- The operator stands on this plate to clamp a sheet-metal brake, with up to 850 N, often in wet or oily shoes.
- It lies on a pedal yoke of 60 mm high, 30 mm wide tube. The yoke's middle 200 mm is straight; beyond it, both arms sweep back at 28.5°.
- Datum: the top front edge of the yoke's straight part, with the pedal down. The floor is 74 mm below.
- A latch claw 120 mm wide holds the tread down from behind. Its edge comes to 107 mm behind and 13 mm above the datum. It needs a smooth surface there that rises rearward at 30°, and 8 mm of overlap.
- The claw presses square to that surface with 0.6 kN. On the way down, the tread must push the claw aside.
- 500 a year.

Standing on it and latching it are both jobs for one bent plate. The blank, 5 mm S355, is laser-cut. A press then embosses lozenges 1 mm high for grip, so no chequer plate has to be bought. They stop short of the bends, and the lip is plain where the claw lands.

The plate is 460 mm wide, room for either foot. Its flat is 98 mm deep, because the yoke's arms sweep back about 70 mm over that width and should lie almost wholly beneath it.

The lip behind rises at 30° for 23 mm. The claw's edge lands 8 mm short of its end.

The thickness is set where the plate leaves the yoke's straight tube. The claw's 600 N acts there on a 72 mm arm, 43 N m. Over the claw's 120 mm width that is 86 N/mm²; at 3 mm thick it would be 240, high for a load that returns with every fold. In front, a 52 mm apron bent down by 82° stiffens the edge and covers most of the tube's height.

CAD program (CadQuery, mm):

```python
"""Tread. Chequer plate with an apron in front, and behind a lip that the latch catches.

The origin is the lip's root, underneath, at the middle of the width: 97 mm behind the brief's datum and level with it.
y points to the rear and z up."""

import math
import cadquery as cq

TREAD_W = 460
TREAD_T = 5
TREAD_FLAT = 98
TREAD_R = 8
APRON_L, APRON_ANGLE = 52, 82
LIP_L, LIP_ANGLE = 23, 30
CHEQUER_L, CHEQUER_STUB, CHEQUER_W, CHEQUER_H, CHEQUER_PITCH, CHEQUER_MARGIN = 26, 10, 5, 1, 42, 7
CHEQUER_ROWS = {  # each row: distance ahead of its bend, x of the middle lozenge, angle, length
    "lip": ((-14, -7, 45, CHEQUER_STUB),),
    "flat": ((14, 18, -45, CHEQUER_STUB), (26, -10, 45, CHEQUER_L), (47, 10, -45, CHEQUER_L), (68, -10, 45, CHEQUER_L), (79, 4, -45, CHEQUER_STUB)),
    "apron": ((18, -18, 45, CHEQUER_STUB), (29, 10, -45, CHEQUER_L), (43, -4, 45, CHEQUER_STUB)),
}
LATCH_PLATE_W = 120


def tan(degrees):
    return math.tan(math.radians(degrees))


def polar(length, degrees, start=(0, 0)):
    return (start[0] + length * math.cos(math.radians(degrees)), start[1] + length * math.sin(math.radians(degrees)))


def corner(point):
    return cq.selectors.NearestToPointSelector((0, *point))


def chequers(face, middle, length):
    """Where the lozenges of a row lie along the tread."""
    count, room = TREAD_W // CHEQUER_PITCH, TREAD_W / 2 - CHEQUER_MARGIN - length / 2
    land = (LATCH_PLATE_W + length) / 2 if face == "lip" else 0  # the lip is plain under the latch's claw
    return [x for x in (middle + k * CHEQUER_PITCH for k in range(-count, count)) if land <= abs(x) < room]


def lozenge(length):
    return (
        cq.Workplane("XY")
        .slot2D(length + 2 * CHEQUER_H, CHEQUER_W + 2 * CHEQUER_H)
        .extrude(CHEQUER_H, taper=45)
    )


knee = (-TREAD_FLAT, 0)
lip, hem = polar(LIP_L, LIP_ANGLE), polar(-APRON_L, APRON_ANGLE, knee)
valley, brow = (-TREAD_T * tan(LIP_ANGLE / 2), TREAD_T), (-TREAD_FLAT - TREAD_T * tan(APRON_ANGLE / 2), TREAD_T)
faces = {
    "lip": cq.Location((0, 0, 0), (1, 0, 0), LIP_ANGLE),
    "flat": cq.Location(),
    "apron": cq.Location((0, *knee), (1, 0, 0), APRON_ANGLE),
}
forms = {length: lozenge(length).val() for length in (CHEQUER_L, CHEQUER_STUB)}

tread = (
    cq.Workplane("YZ")
    .polyline([hem, knee, (0, 0), lip, polar(TREAD_T, LIP_ANGLE + 90, lip), valley, brow, polar(TREAD_T, APRON_ANGLE + 90, hem)])
    .close()
    .extrude(TREAD_W / 2, both=True)
)
tread = tread.edges(corner(knee) + corner(valley)).fillet(TREAD_R)
tread = tread.edges(corner(brow) + corner((0, 0))).fillet(TREAD_R + TREAD_T)

# The lozenges are embossed, and end short of bends and edges
for length, form in forms.items():
    rows = [(face, row, middle, angle) for face in faces for row, middle, angle, size in CHEQUER_ROWS[face] if size == length]
    raised, sunk = (
        cq.Workplane("XY")
        .pushPoints([faces[face] * cq.Location((x, -row, up), (0, 0, 1), angle) for face, row, middle, angle in rows for x in chequers(face, middle, length)])
        .eachpoint(lambda loc: form.moved(loc))
        for up in (TREAD_T, 0)
    )
    tread = tread.union(raised).cut(sunk)

result = tread
```
